- Upright steering shaft of a delivery robot's wheel; four a robot, 800 a year.
- Datum: the top face of the wheel's cast aluminium arm; heights in mm.
- Below: it is fixed in the arm's 25 mm bore, 24 deep, where a set screw bears on it 10 down.
- Above: two taper roller bearings, 25 bore and 15 wide, sit at heights 11 to 26 and 34 to 49. They need adjusting without play. On some pins a 25 mm sensor ring sits between them.
- A lip seal for a 30 mm shaft sits at 3 to 10.
- The wheel's cable runs up through the pin. Its plug is 12 across. Above the pin the cable turns aside, with its underside at 62.
- Load: up to 3.7 kN upward at the tyre, 92.5 to the side.
- Road salt below the seal.

The plug sets the bore at 14 mm and the bearings set the outside at 25 mm, so the question is whether the tube between them is strong enough. The tyre bends it with 3,700 × 92.5 = 342 N m, and over a section modulus of 1,383 mm³ that is 247 MPa where it enters the arm. C45 carries that. 6061 aluminium would have only about a tenth in hand, and the seal's lip would wear it.

It is turned from both ends. The lower 23 mm is 0.04 mm over the arm's bore, for a press fit. A 30 mm collar from 0 to 11 mm does two jobs: the seal runs on it, and the lower bearing stands on it.

The top is threaded M25 × 1.5 for a bearing nut that sets the play, with a slot for its tab washer. It ends at 58 mm, below the cable, and the bore's mouth is flared so that the cable doesn't chafe. Zinc covers it outside the seats.

The model, in build123d:

```python
"""King pin. Pressed into the arm; its top is threaded M25 x 1.5 for a KM5 nut, and slotted for its tab washer."""

from build123d import *

ARM_Z = 188
PIN_D, PIN_SOCKET, PIN_BORE, PIN_TOP = 25, 24, 14, 58  # the motor's plug passes the bore
TAPER_BEARING = (25, 47, 15)
PIVOT_SEAL = (30, 47, 7)
TAB_W = 5
TAB_SLOT_DEPTH = 2.5
TAB_SLOT_L = 10
ROCKER_Z = 190
SHOULDER_Z0 = 24
SHOULDER_Z1 = 32


def section(*points):
    """Half section of a round piece from (radius, z) corners; a third number chamfers that corner."""
    outline = []
    for before, corner, after in zip(points[-1:] + points[:-1], points, points[1:] + points[:1]):
        here = Vector(*corner[:2])
        outline += [here + (Vector(*p[:2]) - here).normalized() * corner[2] for p in (before, after)] if len(corner) > 2 else [here]
    with BuildSketch(Plane.XZ) as half:
        Polygon(*outline, align=None)
    return half.sketch.face()


def tab_slot(end, d):
    """The floor of the slot for a tab washer, on the -x side of a shaft that ends at the plane."""
    floor = Plane(end.from_local_coords((TAB_SLOT_DEPTH - d / 2, 0)), x_dir=end.z_dir, z_dir=-end.x_dir)
    with BuildSketch(floor) as slot:
        SlotCenterToCenter(2 * TAB_SLOT_L, TAB_W)
    return slot.sketch.face()


def level(z):
    return Plane.XY.offset(z)


LIFT = ROCKER_Z - ARM_Z  # from the arm's top to the rocker's underside
PIN_COLLAR = LIFT + SHOULDER_Z0 - TAPER_BEARING[2]
PIN_THREAD = LIFT + SHOULDER_Z1 + TAPER_BEARING[2]

r, seat, bore = PIN_D / 2, PIN_D / 2 + 0.02, PIN_BORE / 2
with BuildPart() as pin:
    revolve(section((bore, 1 - PIN_SOCKET), (seat, 1 - PIN_SOCKET, 0.8), (seat, 0), (PIVOT_SEAL[0] / 2, 0), (PIVOT_SEAL[0] / 2, PIN_COLLAR, 0.8), (r, PIN_COLLAR),
                    (r, PIN_THREAD - 3.5), (r - 1.1, PIN_THREAD - 3.5), (r - 1.1, PIN_THREAD - 0.5), (r, PIN_THREAD - 0.5), (r, PIN_TOP, 1), (bore + 2, PIN_TOP), (bore, PIN_TOP - 6)), Axis.Z)
    extrude(tab_slot(level(PIN_TOP), PIN_D), TAB_W, mode=Mode.SUBTRACT)

result = pin.part
```
